In a small robot gripper one central rod closes two jaws. Each jaw hangs on two parallel links; this is the one that the rod moves.

Datum: the link's pivot, a 3 mm pin.

- Jaw pin: 3 mm, 48 mm from the pivot.
- The rod slides along a line 10 mm beside the pivot and carries a 3 mm cross pin. With the jaws open, the link leans out 45° from the rod's direction and the cross pin is 5 mm ahead of the pivot, toward the jaws. Closed, the link is parallel to the rod and the pin is 3.3 mm behind.
- Across the gripper the link has a 10.6 mm slot. At the rod, the middle 2.8 mm belong to the rod, and the far side to the other jaw's link. From 5 mm behind the cross pin, the rod is 5 mm round.
- The second link, 8 mm wide, comes within 10 mm, centre to centre.
- Rod force: 400 N rated, 550 N peak. If one jaw touches first, its link takes all of it.
- Volume: 200 a year.

The link is a bell crank: a 48 mm arm to the jaw and a short lever to the rod. As the pivot stands still and the rod runs straight, their distance changes from 11.2 to 10 mm. So the lever ends in an open slot, 3.1 mm wide, and not in a hole.

The arm is 8 mm wide, which leaves 2 mm to its neighbour when closed, and 10 mm thick, to fill its slot and stay square. The lever is only 3.3 mm thick. It passes beside the rod and leaves the other side to the second jaw's link. With the jaws open, a plain rear edge would run 0.4 mm into the end of the rod's round part. So that edge has a 1 mm bevel on the side toward the rod, from 6 to 8.4 mm from the pivot along the lever, which leaves a gap of 0.18 mm. It goes no farther, as the prong needs its width.

That thin fork sets the material. With one jaw blocked, 550 N on the rod is 615 N square to the slot. Each prong is 2.45 mm wide, but it is stressed most within the slot's round end, 2.28 mm from the pin's centre, where it is 2.67 mm wide: 615 × 2.28 / (3.3 × 2.67² / 6) = 358 MPa. 6061-T6 yields at 276 MPa; 7075-T6 holds, with about 500.

It is milled from plate, with a 4.5 mm radius between arm and lever, and anodised against wear. The bevel is cut with the link tipped 45°, as a chamfer mill would run out into the prong.

The part in CadQuery (millimetres):

```python
"""Driving link."""

import math
import cadquery as cq

STROKE = 10
GRIP_PIN = 3
GRIP_PIVOT = cq.Vector(10, 0, 76)
GRIP_LINK = 48
GRIP_OPEN = 45
GRIP_T = 10
GRIP_LEVER = math.radians(GRIP_OPEN) + math.atan2(STROKE / 2, -GRIP_PIVOT.x)  # towards the rod's pin, in a link that runs along Y
GRIP_W, GRIP_LEVER_L, GRIP_LEVER_T = 8, 12.5, 3.3
GRIP_SLOT = (17.7, 9.7)  # from outside to its end
GRIP_BEVEL, GRIP_BEVEL_SPAN = 1, (6, 8.4)  # it clears the rod's round part with the jaws open; the span is from the pivot along the lever

# X runs along the lever, Y towards its rear edge
lever_plane = cq.Plane(
    origin=(0, 0, 0),
    xDir=(math.cos(GRIP_LEVER), math.sin(GRIP_LEVER), 0),
    normal=(0, 0, 1),
)


def grip_bar(thickness):
    return (
        cq.Workplane("XY")
        .center(0, GRIP_LINK / 2)
        .slot2D(GRIP_LINK + GRIP_W, GRIP_W, 90)
        .extrude(thickness)
    )


def grip_lever():
    """The driving link's lower layer, before its slot is cut."""
    arm = (
        cq.Workplane(lever_plane)
        .rect(GRIP_LEVER_L, GRIP_W, centered=(False, True))
        .extrude(GRIP_LEVER_T)
    )
    return (
        grip_bar(GRIP_LEVER_T)
        .union(arm)
        .edges("|Z")
        .edges(cq.selectors.NearestToPointSelector((-GRIP_W / 2, 3, GRIP_LEVER_T / 2)))
        .fillet(4.5)
    )


def bevel_frame():
    """The middle of the bevel on the lever's rear edge; X runs along the lever, Z out of the bevel."""
    middle = (sum(GRIP_BEVEL_SPAN) / 2, (GRIP_W - GRIP_BEVEL) / 2, GRIP_LEVER_T - GRIP_BEVEL / 2)
    return cq.Plane(
        origin=lever_plane.toWorldCoords(middle),
        xDir=lever_plane.xDir,
        normal=lever_plane.yDir + lever_plane.zDir,
    )


slot = (
    cq.Workplane(lever_plane)
    .center(sum(GRIP_SLOT) / 2, 0)
    .slot2D(GRIP_SLOT[0] - GRIP_SLOT[1] + GRIP_PIN + 0.1, GRIP_PIN + 0.1)
    .extrude(GRIP_T)
)

bevel = cq.Workplane(bevel_frame()).box(
    GRIP_BEVEL_SPAN[1] - GRIP_BEVEL_SPAN[0],
    3 * GRIP_BEVEL,
    2 * GRIP_BEVEL,
    centered=(True, True, False),
)

link = (
    grip_bar(GRIP_T)
    .union(grip_lever())
    .cut(slot)
    .cut(bevel)
    .faces(">Z")
    .workplane(origin=(0, 0, GRIP_T))
    .pushPoints([(0, 0), (0, GRIP_LINK)])
    .hole(3.1)
)

result = link
```
